- Contact piece for one of the eight parallel copper fingers in a 2,500 A breaker pole. It carries the current when closed, and takes the arc when opening.
- Datum: the finger's rear face, at the height of the fixed contact's centre.
- Finger: 6 mm thick, at 8 mm pitch. Its face is upright to 7 mm above the datum, then leans back 4 mm over the next 20 mm as an arcing toe. It pivots 10 mm in front of and 35 mm below the datum.
- Facing it are a flat fixed contact, 16 mm high and centred on the datum, and above that a steel arc runner, flush with it.
- The toe must touch first and part last. When closed, the main contact alone must carry the current.
- Per finger: 313 A, 6.3 kA in a short circuit, and about 70 N of spring force.
- 10,000 operations in air of −20 to 60 °C; 72,000 pieces a year.

Current and arc need separate places on the finger, or the arc would roughen the surface that carries the load. This piece gives both: a crown for the current, and above it a facing for the toe.

The crown is 12 mm high and stands 3.3 mm off the finger at its middle, 2.7 mm at its edges. This gentle curve keeps a defined line of contact while the finger rocks. The facing is 1.6 mm thick and follows the leaning toe to 25 mm above the datum, where it stands 5.2 mm out. So it touches first. The finger then rocks until the crown bears and the toe lifts off, and opening reverses this.

Silver-nickel conducts well and resists welding better than pure silver. The two metals don't alloy, so it is pressed from powder and sintered. The profile is the same across its 6 mm width, which suits pressing from the side. One piece also needs only one brazing per finger, and leaves 2 mm to its neighbour.

The model, in CadQuery:

```python
"""Moving contact."""

import cadquery as cq

UPPER_Z = 235
FINGER_T = 6
TOE_ROOT, TOE_Z, TOE_STEP, TOE_FACING = 242, 262, 4, 1.6


def make_moving_contact():
    """The crown carries the current; the facing on the arcing toe meets the runner first, rocks off it as the crown wipes, and parts last."""
    half, edge, crown = 6, 2.7, 3.3
    root, end = TOE_ROOT - UPPER_Z, TOE_Z - 2 - UPPER_Z
    rise = TOE_STEP * (end - root) / (TOE_Z - TOE_ROOT)

    tip = (
        cq.Workplane("YZ")
        .moveTo(edge, half)
        .lineTo(0, half)
        .lineTo(0, -half)
        .lineTo(edge, -half)
        .threePointArc((crown, 0), (edge, half))
        .close()
        .extrude(FINGER_T / 2, both=True)
    )
    facing = (
        cq.Workplane("YZ")
        .polyline([
            (0, 0),
            (TOE_FACING, 0),
            (TOE_FACING, root),
            (TOE_FACING + rise, end),
            (rise, end),
            (0, root),
        ])
        .close()
        .extrude(FINGER_T / 2, both=True)
        .edges("|X")
        .edges(cq.selectors.NearestToPointSelector((0, TOE_FACING + rise, end)))
        .fillet(0.5)
        .edges("|X")
        .edges(cq.selectors.NearestToPointSelector((0, TOE_FACING, root)))
        .fillet(0.5)
        .edges("|X")
        .edges(cq.selectors.NearestToPointSelector((0, 0, root)))
        .fillet(2)
    )
    return tip.union(facing)


result = make_moving_contact()
```
